Between a robot's fixed body and its turning head, a cover must close the body's open top and keep dust out. Heights are from the underside of the body, other sizes from the vertical neck axis. Four posts for 2.9 mm thread-forming screws end at height 346.5, at 34 to the sides and 34 to front and rear. The body's rounded top reaches 352; at the sides it is 110 out at height 346, and at the rear 95 out at 338. Its opening is an ellipse that reaches 94 to the sides and 78 to front and rear. The head's collar turns above: its skirt ends at height 356 with 68 mm inside radius, its web lies at 366, and a 62 mm sleeve reaches down to 347.5 into a felt disc, 148 mm in diameter and 2 mm thick, stuck under the cover. The front half of the body, with its own trim, pulls off forward for service while this cover stays. UL 94 V-0 is required, and 1,500 are used a year.

The front trim has to slide out from under the collar, so this piece covers only the rear half of the shoulder plus a full disc of 69.7 mm radius beneath the collar. The joint with the trim follows that disc and the body's middle plane.

It is injection-moulded in V-0 ABS, 2.5 mm thick, and follows the body at 0.3 mm clearance. Its top lies at 354.8, or 1.2 mm under the turning skirt. A 66 mm hole passes the 62 mm sleeve. Near the disc's edge a lip of 66.5 mm radius rises to height 361 inside the skirt, with about 1.5 mm to spare. Dust must climb over this lip before it meets the felt at the sleeve. The joint with the trim lies outside the lip, and there the felt alone stops dust.

A round felt of 74 mm radius does not keep dust out. With it, the 0.6 mm joint lies open to the inside of the body on each side from 74 to 94 mm out, and the 0.3 mm gap over the rear of the body has no seal. The felt's designer is therefore asked to recut it: behind the joint 0.5 mm larger than the body's opening (94.5 to the sides, 78.5 to the rear), so that it presses on the opening's edge, and at both sides 4 mm forward under the trim. In front it keeps its 74 mm radius. The cover reaches past the opening all round the rear, so it takes this felt without a change of shape, but it depends on it: with the round one, dust gets in.

The posts end 5.8 mm below the cover's underside. The four screws therefore sit in wells that reach down to the posts at 346.5, each with a 2 mm floor. The outer edge ends in a narrow land roughly square to the body, then a bevel.

The part in CadQuery (millimetres):

```python
"""Shoulder cover."""

import math
import cadquery as cq

DRAFT = math.tan(math.radians(0.6))  # ribs, bosses and bores, a side
FAR = 400  # beyond every piece
CLEAR_M3 = 3.4
BODY_ROWS = [(8, 120, 81, 82), (32, 128, 97, 91), (55, 135, 105, 97), (100, 147, 114, 104), (165, 155, 118, 110), (228, 153, 118, 110), (275, 147, 116, 109),
             (305, 142, 111, 106), (325, 135, 105, 101), (338, 124, 98, 95), (346, 110, 90, 88), (350, 95, 82, 81), (352, 80, 75, 75)]
BODY_TOP = BODY_ROWS[-1][0]
SEAM = 0.6
THIN_WALL = 2.5  # the cover's wall
BIB_EDGE = [(0, 290), (8, 293), (14, 301), (21, 313), (28, 325), (36, 335), (46, 341), (60, 345), (90, 347), (120, 344), (145, 340), (180, 337)]
COVER_PLAY = 0.3
COVER_LAND = 1
COVER_TOP = BODY_TOP + COVER_PLAY + THIN_WALL
BEVEL_APEX = -600  # the bevel's cone starts at this height
LIP_R, LIP_TOP, DISC_R, COVER_HOLE, COVER_WELL = 66.5, 361, 70, 66, 7
CHASSIS_TOP = 302
POST, POST_TOP = 34, 346.5
POSTS = [(s * POST, t * POST) for s in (1, -1) for t in (1, -1)]


def meridian(points, inset, count=400):
    """Points (r, z) along a smooth profile, set in by inset."""
    curve = cq.Edge.makeSpline([cq.Vector(r, z, 0) for r, z in points])
    spots = [(curve.positionAt(k / count), curve.tangentAt(k / count)) for k in range(count + 1)]
    return [(p.x - inset * t.y, p.y + inset * t.x) for p, t in spots]


def body_lines(inset):
    """The body's profiles at its side, front and rear."""
    return [meridian([(row[column], row[0]) for row in BODY_ROWS], inset) for column in (1, 2, 3)]


def row_at(lines, z):
    """Half width and both depths of an egg at height z."""
    sizes = []
    for line in lines:
        k = next((k for k in range(1, len(line) - 1) if line[k][1] > z), len(line) - 1)
        (r0, z0), (r1, z1) = line[k - 1], line[k]
        sizes.append(r0 + (r1 - r0) * (z - z0) / (z1 - z0))
    return sizes


def half_ellipse(half, depth, z):
    """Half an ellipse at height z, from x = half to x = -half by way of y = depth."""
    turns = [math.pi * k / 12 for k in range(13)]
    return cq.Edge.makeSpline([cq.Vector(half * math.cos(a), depth * math.sin(a), z) for a in turns],
                              tangents=[cq.Vector(0, depth, 0), cq.Vector(0, -depth, 0)], parameters=turns, scale=False)


def body_form(inset, steps=40):
    """A loft through pairs of half ellipses, at even steps along its side."""
    lines = body_lines(inset)
    side = lines[0]
    rings = []
    for _, z in side[::(len(side) - 1) // steps]:
        half, front, rear = row_at(lines, z)
        rings.append(cq.Wire.assembleEdges([half_ellipse(half, rear, z), half_ellipse(-half, -front, z)]))
    return cq.Solid.makeLoft(rings)


BODY_LINES = body_lines(0)


def on_body(angle, z):
    half, front, rear = row_at(BODY_LINES, z)
    a = math.radians(angle)
    return cq.Vector(half * math.sin(a), -(front if math.cos(a) > 0 else rear) * math.cos(a), z)


def cone(apex, points, near, far):
    """The cone from apex through a closed smooth edge, between two heights above the apex: it cuts a shell roughly square to its surface if the apex is well placed."""
    apex = cq.Vector(apex)
    steps = [math.sqrt((b - a).Length) for a, b in zip(points, points[1:] + points[:1])]
    spots = [sum(steps[:k]) for k in range(len(steps) + 1)]
    edge = cq.Edge.makeSpline(points, periodic=True, parameters=spots)
    fine = [t for a, b in zip(spots, spots[1:]) for t in (a, (a + b) / 2)]
    rays = [edge.positionAt(t, mode="parameter") - apex for t in fine]
    rays = [ray * (1 / ray.z) for ray in rays]
    rings = [cq.Wire.assembleEdges([cq.Edge.makeSpline([apex + ray * depth for ray in rays], periodic=True, parameters=fine + spots[-1:])])
             for depth in (near, far)]
    return cq.Solid.makeLoft(rings, True)


def both_sides(points):
    """An edge of the left side and its mirror image, as one closed run."""
    return points + [cq.Vector(-p.x, p.y, p.z) for p in points[::-1] if abs(p.x) > 1e-6]


def post(at, d, length, draft):
    """A drafted round of diameter d at its foot, that widens upwards."""
    return cq.Solid.makeCone(d / 2, d / 2 + length * draft, length, cq.Vector(at))


def pin(at, d, length):
    return cq.Solid.makeCylinder(d / 2, length, cq.Vector(at))


def cover_cones():
    """The edge of this cover and of the front trim (the bib): a narrow land roughly square to the body, and a bevel, on this cover widest at the rear."""
    edge = [on_body(a, z) for a, z in BIB_EDGE]
    land = cone((0, 0, 220), both_sides(edge), 45, 170)
    lifted = [p + (p - cq.Vector(0, 0, 220)).normalized() * (COVER_PLAY + COVER_LAND) for p in edge]
    return land, cone((0, 0, BEVEL_APEX), both_sides(lifted), 260 - BEVEL_APEX, 395 - BEVEL_APEX)


def cover_wells():
    """Four sunk screw seats under the collar: their outsides and their hollows."""
    outside = [cq.Workplane(obj=post((x, y, POST_TOP), COVER_WELL + 4, COVER_TOP - POST_TOP - 1, 2 * DRAFT)) for x, y in POSTS]
    hollow = [cq.Workplane(obj=post((x, y, POST_TOP + 2), COVER_WELL, 10, 2 * DRAFT)).union(pin((x, y, POST_TOP), CLEAR_M3, 3)) for x, y in POSTS]
    return outside, hollow


def bib_side(shift):
    """What lies in front of the seam and outside the disc under the collar, grown by shift."""
    front = cq.Workplane("XY").box(2 * FAR, FAR, 2 * FAR).translate((0, shift - FAR / 2, 0))
    return front.cut(pin((0, 0, CHASSIS_TOP), 2 * (DISC_R - shift), FAR / 4))


outside, hollow = cover_wells()

# the lip inside the collar
lip = (
    cq.Workplane("XZ")
    .polyline([(LIP_R - 1.9, COVER_TOP - 1), (LIP_R + 0.1, COVER_TOP - 1), (LIP_R - 0.1, LIP_TOP), (LIP_R - 1.7, LIP_TOP)])
    .close()
    .revolve(360, (0, 0, 0), (0, 1, 0))
)

cover = cq.Workplane(obj=body_form(-COVER_PLAY - THIN_WALL)).union(lip)
for well in hollow:
    cover = cover.cut(well)
cover = cover.cut(pin((0, 0, BODY_TOP - 1), COVER_HOLE, 6))

for edge in cover_cones():
    cover = cover.intersect(edge)
cover = cover.cut(bib_side(SEAM / 2)).cut(body_form(-COVER_PLAY))
for a, b in zip(outside, hollow):
    cover = cover.union(a.cut(b))

result = cover
```
